Two of these light covers go on each toy quadcopter, one at the nose and one at the stern, so 200,000 are needed a year. Each is glued to a flat deck 1 mm thick that has a 1.7 mm hole on the centre line, 3 mm outward from the cover's inner end. At that end the deck is 6.4 mm wide; it narrows to 4.2 mm and stops 5.5 mm further out. A 3 mm round lamp lies behind it, pointing outward, its axis 1.95 mm above the deck and its tip 0.45 mm short of the cover. At the nose the bodywork leaves 7.5 mm between its flanks, and its front edge over the lamp stands 0.1 mm behind the cover. At the stern a screw head over the hole leaves 4.65 mm of height. The cover should glow red and carry on the body's taper. At the nose it takes knocks against walls.

Light has to enter one end and show all along, so I make the lens a solid block of red polycarbonate, which is clear and tough enough for the nose. The root is a plain flat face 7 mm wide and 4.6 mm high, close in front of the lamp.

From there it narrows and falls to about 3.9 mm over the hole, which clears the screw head at the stern, and ends in a low rounded tip 3 mm wide and 2 mm high. The length is 8.5 mm. The underside is flat: it is both the glue face and the line where the mould parts. The deck carries its first 5.5 mm, and the last 3 mm stand free. A 1.4 mm peg, 1 mm long, drops into the deck's hole and places the lens to 0.15 mm, but does not keep it from turning. At the nose that play is more than the 0.1 mm behind the foot of the root and takes up most of the 0.18 mm behind its top, and with it a turn of 2° brings the root against a flank. So a fixture has to hold the lens square and pressed outward until the glue sets. One shape serves both ends.

Upright, the root and the step 6.4 mm out where the body drops to the tip would have no draft along the mould's draw and would drag on the steel. So both lean in by 1°, which takes 0.08 mm off the top of the root and 0.05 mm off that of the step. The inside corner between step and tip has a radius of 0.5 mm, because a knock at the nose can start a crack in a sharp one.

The model, in CadQuery:

```python
"""Lens."""

import math
import cadquery as cq

WALL = 1.0
DRAFT = 1.0
PIN_DRAFT = 0.7
PEG = 1.4
LENS = [(0, 3.5, 4.6), (3.2, 3.4, 3.9), (6.4, 2.5, 2.7)]
LENS_TIP, LENS_L, LENS_PEG = 3, 8.5, 3
STEP_R = 0.5  # inside corner between step and tip, so that it is no notch


def slope(angle):
    return math.tan(math.radians(angle))


def post(d, root, tip, angle=PIN_DRAFT):
    """A boss, peg or cored hole with draft, from the height of its root to that of its tip, where it is d across."""
    length = abs(tip - root)
    return cq.Workplane(
        obj=cq.Solid.makeCone(
            d / 2 + length * slope(angle), d / 2, length, cq.Vector(0, 0, root), cq.Vector(0, 0, tip - root)
        )
    )


def peg(root, tip):
    """A locating peg with a lead-in; its hole has 0.3 of play."""
    return post(PEG, root, tip).faces("<Z").edges().chamfer(0.3)


leans = (DRAFT, 0, -DRAFT)  # root and step lean in along the mould's draw
sections = [
    cq.Workplane("YZ")
    .bezier([(-half, 0), (-0.85 * half, high * 4 / 3), (0.85 * half, high * 4 / 3), (half, 0)])
    .close()
    .val()
    .moved(cq.Location((x, 0, 0), (0, lean, 0)))
    for (x, half, high), lean in zip(LENS, leans)
]
lens = cq.Workplane(obj=cq.Solid.makeLoft(sections))

tip = (
    cq.Workplane("XY")
    .center(LENS_L - LENS_TIP, 0)
    .slot2D(2 * LENS_TIP, LENS_TIP)
    .extrude(2, taper=3)
    .faces(">Z")
    .edges()
    .fillet(1.1)
)
lens = lens.union(tip)


def round_tip(edge):
    middle = edge.positionAt(0.5)
    return abs(middle.x - LENS[-1][0]) < 0.1 and 0.1 < middle.z < 2.1


lens = lens.edges().filter(round_tip).fillet(STEP_R)  # round the tip, not the step's outline
lens = lens.union(peg(0, -WALL).translate((LENS_PEG, 0, 0)))

result = lens
```
